Please design the lid of a glue tank, opened by hand at each reload; 300 a year. Datum: centre of its underside; x toward the hinge, z up.

It closes on a flat rim, 139.7 mm inside and 152.4 outside, with a 5 mm O-ring of 141 mm bore that must stay in the open lid. A hinge block, its pin at x 100, has its flat face at x 90.5, 60 mm wide, with M8 bolts at y ±15, z 21. Opposite, an M12 bolt at x -90 swings outward and carries a nut 22 mm across.

An air cylinder screws in at the centre: nose M24 x 2, 20 mm long, rod 12 mm. Below the nose the rod needs an O-ring 12 x 2, backed by a loose bush 21.8 mm across and 4 mm thick. Three G1/4 fittings stand at (0, -52), (0, 48) and (46, 0).

Pressure reaches 7 bar and the cylinder adds 480 N: 12.2 kN in all.

Stacked at the centre are 20 mm of nose, 4 mm of bush, 0.3 mm of play, a 2.6 mm groove for the rod's seal and 2.1 mm of lip below it. That makes the lid 29 mm thick.

Strength needs less. The swing bolt takes 12.2 x 100 / 190 = 6.4 kN, which bends the middle with about 396 N·m. Less the threads, 120 mm of width remain there, and the stress is near 24 MPa, low for 6061.

I mill it from plate: a 170 mm disc with a flat for the hinge and a 36 mm ear, slotted 13 mm wide so that the bolt swings out. The seal's groove is a dovetail with a 4.6 mm mouth, which keeps the 5 mm cord in. One round pocket lets the cutter in and the ring be prised out; it breaks only the inner wall, on the pressure side. Sealing face and groove are cut in one set-up.

CAD program (CadQuery, mm):

```python
"""Tank lid."""

import math
import cadquery as cq

G14 = (13.157, 1.337)
M8 = (8, 1.25)
M8_CORE = 6.8
TANK_H = 341
LID_D, LID_T, LID_EAR, LID_EAR_W, LID_SLOT = 170, 29, 108, 36, 13
GROOVE_D = 146
GROOVE_W = 4.6
GROOVE_H = 4.1
GROOVE_ANGLE = 76
GROOVE_ENTRY = 6.6  # where the cutter goes in and the ring is prised out
HINGE_X = 100
HINGE_T = 19
HINGE_W = 60
HINGE_BOLT_Z = 362
HINGE_BOLT_PITCH = 30
SWING_X = -90
RELIEF_AT = (0, -52)
VENT_AT = (0, 48)
STEM_AT = (46, 0)
RAM_NOSE = (24, 2)
RAM_NOSE_L, ROD_D, BUSH_T, ROD_GLAND_D, ROD_GLAND_H = 20, 12, 4, 15.3, 2.6  # for an O-ring 12 x 2
BOTH = (-1, 1)

HINGE_FACE = HINGE_X - HINGE_T / 2
BUSH_BORE, BUSH_FLOOR = RAM_NOSE[0] - RAM_NOSE[1], RAM_NOSE_L + BUSH_T + 0.3
HINGE_DEPTH = 17
HINGE_DRILL = HINGE_DEPTH + 2 * M8[1]

GROOVE_FLOOR = GROOVE_W + 2 * GROOVE_H / math.tan(math.radians(GROOVE_ANGLE))
ENTRY_X = (GROOVE_D + GROOVE_W - GROOVE_ENTRY) / 2 - 0.1  # it breaks only the inner wall

# Outline
ear = (
    cq.Workplane("XY")
    .center(-LID_EAR / 2, 0)
    .rect(LID_EAR, LID_EAR_W)
    .extrude(LID_T)
    .edges("|Z")
    .fillet(5)
)
hinge_pad = (
    cq.Workplane("XY")
    .center(HINGE_FACE / 2, 0)
    .rect(HINGE_FACE, HINGE_W)
    .extrude(LID_T)
    .edges("|Z")
    .fillet(1)
)
lid = (
    cq.Workplane("XY")
    .circle(LID_D / 2)
    .extrude(LID_T)
    .union(ear)
    .union(hinge_pad)
    .edges("|Z")
    .filter(lambda e: abs(math.hypot(e.Center().x, e.Center().y) - LID_D / 2) < 0.01)
    .fillet(8)
)
slot = (
    cq.Workplane("XY")
    .center(-LID_EAR, 0)
    .slot2D(2 * (SWING_X + LID_EAR) + LID_SLOT, LID_SLOT)
    .extrude(LID_T)
)
lid = lid.cut(slot)

# Dovetail groove and its entry
groove = (
    cq.Workplane("XZ")
    .polyline([
        ((GROOVE_D - GROOVE_W) / 2, 0),
        ((GROOVE_D + GROOVE_W) / 2, 0),
        ((GROOVE_D + GROOVE_FLOOR) / 2, GROOVE_H),
        ((GROOVE_D - GROOVE_FLOOR) / 2, GROOVE_H),
    ])
    .close()
    .revolve(360, (0, 0, 0), (0, 1, 0))
)
entry = cq.Workplane("XY").center(ENTRY_X, 0).circle(GROOVE_ENTRY / 2).extrude(GROOVE_H)
lid = lid.cut(groove).cut(entry)

# Stepped bore for the ram nose, bush, gland and rod
top = cq.Workplane("XY", origin=(0, 0, LID_T))
for d, depth in (
    (BUSH_BORE, BUSH_FLOOR),
    (ROD_GLAND_D, BUSH_FLOOR + ROD_GLAND_H),
    (RAM_NOSE[0], RAM_NOSE_L + 1),
    (ROD_D + 0.5, LID_T),
):
    lid = lid.cut(top.circle(d / 2).extrude(-depth))

# Ports
lid = lid.cut(top.pushPoints([RELIEF_AT, VENT_AT, STEM_AT]).circle(G14[0] / 2).extrude(-LID_T))

# Blind tapped holes for the hinge
for s in BOTH:
    hinge_hole = (
        cq.Workplane("XY", origin=(HINGE_FACE, s * HINGE_BOLT_PITCH / 2, HINGE_BOLT_Z - TANK_H))
        .polyline([
            (0, 0),
            (0, M8[0] / 2),
            (-HINGE_DEPTH, M8[0] / 2),
            (-HINGE_DEPTH, M8_CORE / 2),
            (-HINGE_DRILL, M8_CORE / 2),
            (-HINGE_DRILL - 0.3 * M8_CORE, 0),
        ])
        .close()
        .revolve(360, (0, 0, 0), (1, 0, 0))
    )
    lid = lid.cut(hinge_hole)

result = lid
```
